Inside a data buoy, four posts hold a 3 mm plate 420 mm above a battery tray. The plate carries the compass, so nothing near it may be magnetic.

Each post stands on the 4.8 mm tray over an 11 mm hole. Beneath the tray is a rubber foot with an M10 thread 16 mm deep, which the post must hold in place. At the top, an M10 stud comes down through the plate and reaches 15 mm into the post. The nearest corner of a battery is 22 mm from the post's centre line.

To change batteries, the loaded rack is hoisted by these posts. Allow 1.1 kN of pull on each. They are screwed together by hand tools in a tight space. That makes 96 posts a year.

I make the post from 19.05 mm hexagon bar in aluminium 6061-T6. It is non-magnetic, a spanner grips it anywhere along its length, and its corners stay 11 mm from the battery.

The bar is sawn and turned at both ends. The lower end has an M10 stud 18 mm long. It passes the tray and reaches 13 mm into the rubber foot, short of the bottom of its thread. A relief 7.8 mm across and 3 mm long lets the shoulder seat flat on the tray. That relief is the weakest section: 1,100 N on 48 mm² is 23 MPa.

The upper end is tapped M10 to 22 mm, which leaves 7 mm under the stud that comes down through the plate. The hexagon's end face is the seat for the plate, so the body is exactly 420 mm long. No separate nuts are needed.

The model, in build123d:

```python
"""Rack post."""

from build123d import *

RACK_HEX = 19.05
RACK_POST_L = 420
RACK_STUD_L = 18
RACK_TAP = 22
RACK_RELIEF = (7.8, 3)
TAP_DRILL, TAP_RUN_OUT = {5: 4.2, 6: 5, 8: 6.8, 10: 8.5, 20: 17.5}, 2
PITCH = {3: 0.5, 4: 0.7, 5: 0.8, 6: 1, 8: 1.25, 10: 1.5, 12: 1.75, 16: 2, 20: 2.5}


def tapped_hole(d, depth):
    """The thread, and two pitches of core hole under it."""
    Hole(d / 2, depth)
    Hole(TAP_DRILL[d] / 2, depth + TAP_RUN_OUT * PITCH[d])


def half_section(points):
    """The half section of a round piece, closed along its axis."""
    with BuildSketch(Plane.XZ) as section:
        Polygon((0, points[0][1]), *points, (0, points[-1][1]), align=None)
    return section.sketch


length = RACK_POST_L

with BuildPart() as post:
    with BuildSketch():
        RegularPolygon(RACK_HEX / 2, 6, major_radius=False)
    extrude(amount=length)
    revolve(half_section([(RACK_RELIEF[0] / 2, 0), (RACK_RELIEF[0] / 2, -RACK_RELIEF[1]), (5, -RACK_RELIEF[1]), (5, 1 - RACK_STUD_L), (4, -RACK_STUD_L)]), Axis.Z)
    with Locations((0, 0, length)):
        tapped_hole(10, RACK_TAP)

result = post.part
```
